Two parallel rods connect the crosshead of a powered prosthetic knee to a spring cage below it, and pass 5.6 kN between them, pushing or pulling. With the top of the cage's upper plate as zero, the crosshead's underside lies 52 mm above and the crosshead is 8 mm thick; downwards follow the 5 mm plate, a 44 mm spacer tube and a 4 mm lower plate, all bored 6.1 mm and to be clamped hard together. Between crosshead and cage each rod slides 42 mm through a wiper made for 8 mm rods, which keeps rain out. Yearly need: 300.

Each rod carries 2.8 kN, passes a wiper and gets wet, so it is turned from 303 stainless. The middle is 7.97 mm across and 52 mm long. Its two shoulders set the distance from crosshead to cage without any adjustment, and in compression it sees 2,800 / 50 = 56 MPa.

Both ends step down to 6 mm and are threaded M6 for self-locking nuts. The upper stud is 17 mm long: 8 for the crosshead and 9 for the nut with a little spare. The lower tail is 62 mm: 53 for the stack and 9 again for the nut. Pulling puts 2,800 / 20.1 = 139 MPa on the thread's stress area.

The top stud stays plain for its first 4 mm and the tail for its first 51, inside the parts they clamp. A 3 mm hexagon in the top end holds the rod still while the nuts are tightened, so no tool touches the sliding surface.

The part in build123d (millimetres):

```python
"""Push rod. Its origin is the shoulder on the upper cage plate. A key in its top holds it while the nuts are tightened."""

from build123d import *

SLIP = 0.03
PUSH_D = 8
PUSH_L = 52
TIE_D = 6
STUD_L = 17
TAIL_L = 9
PUSH_KEY = 3
PUSH_KEY_DEPTH = 3
CAGE_T = 5
LOWER_CAGE_T = 4
CARRIER_T = 6.5
SPRING_FITTED = 19.2
LOWER_FITTED = 17.5
SLEEVE_FLANGE = 0.8
SPRING_ROOM = SPRING_FITTED + SLEEVE_FLANGE
CAGE_ROOM = SPRING_ROOM + CARRIER_T + LOWER_FITTED
CAGE_H = CAGE_T + CAGE_ROOM + LOWER_CAGE_T
HIGH = (Align.CENTER, Align.CENTER, Align.MAX)


def key_socket(across, depth):
    """A broached hexagon below z = 0, with the point of its pilot drill."""
    with BuildPart(mode=Mode.PRIVATE) as hole:
        with BuildSketch():
            RegularPolygon(across / 2, 6, major_radius=False)
        extrude(amount=-depth)
        with Locations((0, 0, -depth)):
            Cone(0, across / 2, 0.3 * across, align=HIGH)
    return hole.part


def cut(tool, places):
    with Locations(*places):
        add(tool, mode=Mode.SUBTRACT)


tail = CAGE_H + TAIL_L
with BuildPart() as rod:
    with BuildSketch(Plane.XZ):
        big, small = (PUSH_D - SLIP) / 2, TIE_D / 2
        Polygon((0, -tail), (small - 0.7, -tail), (small, -tail + 0.7), (small, 0), (big - 0.2, 0), (big, 0.2), (big, PUSH_L - 0.2), (big - 0.2, PUSH_L), (small, PUSH_L),
                (small, PUSH_L + STUD_L - 0.7), (small - 0.7, PUSH_L + STUD_L), (0, PUSH_L + STUD_L), align=None)
    revolve(axis=Axis.Z)
    cut(key_socket(PUSH_KEY, PUSH_KEY_DEPTH), [(0, 0, PUSH_L + STUD_L)])

result = rod.part
```
